Needed: the piece that lifts the jaw of an eyelash curler when its lever is squeezed. It turns in the lever and is fixed rigidly to the jaw.

Datum: the hole axis in the lever's nose, z along the jaw's guide posts, x forward.

1. The nose is 4.8 mm wide with 2.1 mm holes right through, already plated.
2. The jaw's floor is 0.7 mm sheet. It has two 2.0 mm holes, 5.9 mm either side of the middle, at x = 6.3, z = 18.6 mm. With the tool open, the floor rises 9.5 degrees to the front.
3. Above the floor is a trough 2.8 mm wide inside.
4. The piece must hold the jaw up and down, and set its height.
5. On each side the lever pushes with 37 N along z and 8.5 N forward.
6. Damp air, tears and make-up reach it.

Volume: 500,000 a year.

One bent wire can pass through the nose and reach both holes, so the jaw is pushed evenly on both sides of its middle. I use 1.8 mm wire in 420 stainless. It fits both sets of holes, resists damp, and can be formed after threading with no plating to crack.

From the floor, each arm runs 10 mm almost parallel to the posts, so the jaw slides straight on. It then sweeps back and inward to the nose. With 2 mm bends, the cross-piece keeps a straight of 4.8 mm, just the width of the nose.

The arm is loaded most at its knee, 5.8 mm ahead of and 8.6 mm above the nose: (37 x 5.8 - 8.5 x 8.6) / 0.573 = 247 MPa, against 380 MPa.

Each end is upset to 2.6 mm, with a 0.5 mm collar under the floor and a 0.5 mm head above. The collar carries the push at 37 / 2.2 = 17 MPa, and the head fits inside the trough.

The model, in CadQuery:

```python
"""Link.

The origin isn't the brief's datum: it lies midway between the guide posts, at the height of the
jaw's eyelets, which ride on them. The hole axis in the lever's nose is at x = 3.3, z = -16.9 here.
"""

from math import cos, radians, sin, sqrt
import cadquery as cq

POST_LEAN = 16
FORK_RISE = 9.5
BLADE_R = 17
PIVOT_X = 14.7
PIVOT_Z = 3.1
NOSE = 13
LEVER_SLOPE = 2
JAW_T, JAW_BEND, JAW_H, JAW_BACK = 0.7, 0.35, 2.5, 6.2
JAW_AT, JAW_TILT = 11.7, 9.5
PAD_W = 2.8
LINK, LINK_BEND, LINK_Y, LINK_FOOT, LINK_DROP, LINK_LEAN = 1.8, 2, 5.9, 4.1, 10, 3
LINK_SEAT = 2
UPSET_D, UPSET_H = 2.6, 0.5  # each end of the link is upset to a collar that carries the floor and a head that holds it down
LINK_X = sqrt(BLADE_R**2 - LINK_Y**2)
LINK_ENDS = [(LINK_X, y) for y in (-LINK_Y, LINK_Y)]

# places as seen from the eyelets
stem = (
    cq.Location((0, 0, -JAW_AT))
    * cq.Location((0, 0, 0), (0, 1, 0), -POST_LEAN)
    * cq.Location((0, 0, -FORK_RISE))
)
pivot = stem * cq.Location((PIVOT_X, 0, PIVOT_Z))
lever = pivot * cq.Location((0, 0, 0), (0, 1, 0), LEVER_SLOPE)
nose = lever * cq.Location((-NOSE, 0, 0))
floor = cq.Location((0, 0, 0), (0, 1, 0), -JAW_TILT) * cq.Location((-JAW_BACK, 0, -JAW_T / 2))


def point(place, x=0, y=0, z=0):
    return cq.Vector(*(place * cq.Location((x, y, z))).toTuple()[0])


def link_points():
    top, foot = point(floor, LINK_X, 0, JAW_T / 2), point(nose)
    lean = radians(LINK_LEAN)
    knee = top - cq.Vector(sin(lean), 0, cos(lean)) * LINK_DROP
    arm = [(top, LINK_Y), (knee, LINK_Y), (foot, LINK_FOOT)]
    return [p - cq.Vector(0, y, 0) for p, y in arm] + [p + cq.Vector(0, y, 0) for p, y in arm[::-1]]


def link_wire():
    points = link_points()
    path = cq.Wire.makePolygon(points).fillet(LINK_BEND)
    start = cq.Plane(origin=points[0], normal=points[1] - points[0])
    return cq.Workplane(start).circle(LINK / 2).sweep(path)


def curved_bar(width, low, high, corner):
    """A bar on the jaw's curve, with its lower corners rounded."""
    section = (
        cq.Sketch()
        .push([(BLADE_R, (low + high) / 2)])
        .rect(width, high - low)
        .reset()
        .vertices("<Y")
        .fillet(corner)
    )
    return cq.Workplane("XZ").placeSketch(section).revolve(360, (0, 0, 0), (0, 1, 0))


def make_jaw():
    seats = cq.Workplane("XY").pushPoints(LINK_ENDS).circle(LINK_SEAT / 2).extrude(JAW_T)
    return (
        curved_bar(PAD_W + 2 * JAW_T, 0, JAW_H, JAW_BEND + JAW_T)
        .cut(curved_bar(PAD_W, JAW_T, JAW_H, JAW_BEND))
        .cut(seats)
    )


wire, trough = link_wire(), make_jaw()
upsets = (
    cq.Workplane("XY", origin=(0, 0, -UPSET_H))
    .pushPoints(LINK_ENDS)
    .circle(UPSET_D / 2)
    .extrude(JAW_T + 2 * UPSET_H)
)
link = (
    wire
    .union(cq.Workplane(obj=upsets.val().moved(floor)))
    .cut(cq.Workplane(obj=trough.val().moved(floor)))
)

result = link
```
